- Large gear on the lay shaft of a gear shaper's speed gearbox. It gives the two slowest of four stroke rates.
- Datum: its face farthest from the parked pinion; distances run toward that pinion.
- Mating pinion: 20 teeth, module 4, 20° pressure angle, axis 224 mm away. In mesh it covers 0 to 22 mm; parked, it covers 46 to 68 mm. It slides in with the shafts at rest, at any tooth position.
- Shift fork: with the pinion in mesh, its jaw lies from 22.1 to 49.9 mm and comes within 181 mm of the gear's axis.
- Lay shaft: 44.96 mm diameter, with 0.3 mm of end float. Its seat for a 14 × 9 × 36 key is 5.5 mm deep and runs from 3 to 39 mm.
- Room: 200 mm in radius from −45 to 22 mm, and 115 mm in radius from there to 76 mm.
- Load: 4.7 kW at 181 rev/min, which is 248 N m. With the pinion parked, the gear idles at up to 1,270 rev/min.
- Life 10,000 hours, in a closed housing with oil dripped on the mesh.
- 40 a year.

The spacing fixes the teeth: 2 × 224/4 − 20 = 92, so the pitch circle is 368 mm and the tips reach 188 mm of the 200 allowed.

The pinion slides in from one side, so on that side the last 2.4 mm of each tooth narrows to a ridge. Two ridges that meet turn each other into a gap, where square ends would butt. The pinion's teeth are 22 mm wide, but these end at 21 mm. In mesh the pinion's fork reaches 7 mm inside the tips, and 22 mm teeth would end only 0.1 mm off it; the shaft can float 0.3 mm, so the turning ridges could scrape the fork. Ending at 21 mm leaves 22.1 − 21 − 0.3 = 0.8 mm at worst.

The torque puts 248/0.0225 = 11 kN on the key. A 14 × 9 × 36 key has 22 mm of straight flank and stands 3.5 mm into the gear: 11,000/(22 × 3.5) = 143 N/mm². A key as short as the teeth would have 7 mm of flank and about 450 N/mm². So a 72 mm hub adds 21 mm of length, and an M8 set screw in it presses on the key.

I turn, broach and hob it from 16MnCr5, mill the tooth ends to their ridges, then case-harden it, because the tooth ends take knocks at every shift. The bore is ground after hardening.

CAD program (build123d, mm):

```python
"""Slow lay gear."""

import math
from functools import cache
from build123d import *

LEFT, RIGHT, FRONT, BACK, DOWN, UP = (Vector(v) for v in ((-1, 0, 0), (1, 0, 0), (0, -1, 0), (0, 1, 0), (0, 0, -1), (0, 0, 1)))
ADD = Mode.ADD
CUT = Mode.SUBTRACT
CENTRE = (0, 0)


def both(half, middle=0):
    return middle - half, middle + half


def polar(r, degrees):
    return r * math.cos(math.radians(degrees)), r * math.sin(math.radians(degrees))


KEYS = {19: (6, 6, 32, 3.5, 2.8), 32: (10, 8, 36, 5, 3.3), 38: (10, 8, 36, 5, 3.3), 45: (14, 9, 36, 5.5, 3.8), 50: (14, 9, 100, 5.5, 3.8),
        60: (18, 11, 32, 7, 4.4), 140: (18, 11, 32, 7, 4.4)}  # DIN 6885: width, height, length, depth in shaft, depth in hub
PRESSURE = math.radians(20)
BACKLASH = 0.05
COARSE = 4
FACE = 22
FORK_ROOM = 1  # pointed teeth end so far short of the pinion's, clear of its shift fork
GEAR_BORE = 45
SECOND_PAIRS = ((20, 92), (50, 62))
HUB_L = 20
GEAR_HUB_D = 72
TOOTH_POINT, TOOTH_RIDGE = 0.6, 0.05  # teeth that slide into mesh are pointed over so many modules, to this part of their thickness


def plane_of(axis, at):
    """The plane across an axis; its two coordinates are the other axes in the order x, y, z."""
    return {"x": Plane.YZ.offset(at), "y": Plane.XZ.offset(-at), "z": Plane.XY.offset(at)}[axis]


def pull(sketch, axis, span, mode):
    way = {"x": RIGHT, "y": BACK, "z": UP}[axis]
    extrude(plane_of(axis, min(span)) * sketch, amount=max(span) - min(span), dir=way, mode=mode)


def block(x, y, z, r=0, axis="z", mode=ADD):
    """A block between limits, with radius r on the edges along the axis."""
    span, u, v = {"x": (x, y, z), "y": (y, x, z), "z": (z, x, y)}[axis]
    with BuildSketch() as s:
        with Locations((sum(u) / 2, sum(v) / 2)):
            if r:
                RectangleRounded(abs(u[1] - u[0]), abs(v[1] - v[0]), r)
            else:
                Rectangle(abs(u[1] - u[0]), abs(v[1] - v[0]))
    pull(s.sketch, axis, span, mode)


def pocket(x, y, z, r=0, axis="z"):
    block(x, y, z, r, axis, CUT)


def boss(axis, at, d, span, mode=ADD):
    """Rounds of diameter d along the axis, at one place or a list of places."""
    with BuildSketch() as s:
        with Locations(*(at if isinstance(at, list) else [at])):
            Circle(d / 2)
    pull(s.sketch, axis, span, mode)


def bore(axis, at, d, span):
    boss(axis, at, d, span, CUT)


def keyed_bore(d, span, play=0):
    width, *_, depth = KEYS[d]
    bore("z", CENTRE, d + play, span)
    pocket((0, d / 2 + depth + play), both((width + play) / 2), span)


def transverse(m, helix):
    """Module and pressure angle in the plane of a wheel with slanted teeth."""
    return m / math.cos(helix), math.atan(math.tan(PRESSURE) / math.cos(helix))


def half_tooth(m, teeth, radius, pressure=PRESSURE):
    """Half the angle, in radians, that an involute tooth takes at a radius."""
    base = m * teeth / 2 * math.cos(pressure)
    roll = math.acos(min(base / radius, 1))
    return (math.pi / 2 - BACKLASH) / teeth + math.tan(pressure) - pressure - math.tan(roll) + roll


def toothed(teeth, flank):
    """A gear's section with a tooth on +x; flank is three or four (radius, half angle) from root to tip."""
    edges = []
    for k in range(teeth):
        mid, step = 2 * math.pi * k / teeth, 2 * math.pi / teeth
        rise, fall = ([polar(r, math.degrees(mid + side * a)) for r, a in flank] for side in (-1, 1))
        edges += [Edge.make_line(*rise[:2])] * (len(flank) - 3) + [Edge.make_three_point_arc(*rise[-3:])]
        edges += [Edge.make_three_point_arc(rise[-1], polar(flank[-1][0], math.degrees(mid)), fall[-1])]
        edges += [Edge.make_three_point_arc(*fall[:-4:-1])] + [Edge.make_line(fall[1], fall[0])] * (len(flank) - 3)
        edges += [Edge.make_line(fall[0], polar(flank[0][0], math.degrees(mid + step - flank[0][1])))]
    return Face(Wire(edges))


@cache
def gear_section(m, teeth, helix=0, thickness=1):
    module, pressure = transverse(m, helix)
    pitch = module * teeth / 2
    root, base = pitch - 1.25 * m, pitch * math.cos(pressure)
    radii = [root, base, pitch, pitch + m] if base > root + 0.3 else [root, pitch, pitch + m]
    fillet_angle = 0.07 * m / root if base > root + m / 2 and not helix else 0  # the hob's tip widens a small pinion's teeth at the root
    return toothed(teeth, [(r, thickness * (half_tooth(module, teeth, r, pressure) + fillet_angle * (r == root))) for r in radii])


def spur(m, teeth, span):
    pull(gear_section(m, teeth), "z", span, ADD)


def sliding_spur(m, teeth, square, pointed, phase=0):
    """Spur teeth from z = square to z = pointed, where each ends in a ridge that turns its mate into mesh."""
    shoulder = pointed - math.copysign(TOOTH_POINT * m, pointed - square)
    full, ridge = (Pos(0, 0, z) * Rot(0, 0, phase) * gear_section(m, teeth, thickness=part) for z, part in ((shoulder, 1), (pointed, TOOTH_RIDGE)))
    lengths = Solid.extrude(full, (0, 0, square - shoulder)), Solid.make_loft([full.outer_wire(), ridge.outer_wire()], ruled=True)
    add(Solid(Shell([face for length in lengths for face in length.faces() if abs(face.center().Z - shoulder) > 0.01])))


def set_hole(d, z, span):
    """Tapped hole for a set screw on the +x side of a hub."""
    bore("x", (0, z), d, span)


def fixed_gear(m, teeth, face=FACE, pointed=True):
    """A keyed gear with its outer face on z = 0, and a set screw over the key in its hub."""
    with BuildPart() as p:
        if pointed:
            sliding_spur(m, teeth, 0, face - FORK_ROOM)
        else:
            spur(m, teeth, (0, face))
        boss("z", CENTRE, GEAR_HUB_D, (face - FORK_ROOM, face + HUB_L))
        keyed_bore(GEAR_BORE, (0, face + HUB_L))
        set_hole(8, face + HUB_L / 2, (0, GEAR_HUB_D))
    return p.part


@cache
def make_slow_lay_gear():
    return fixed_gear(COARSE, SECOND_PAIRS[0][1])


result = make_slow_lay_gear()
```
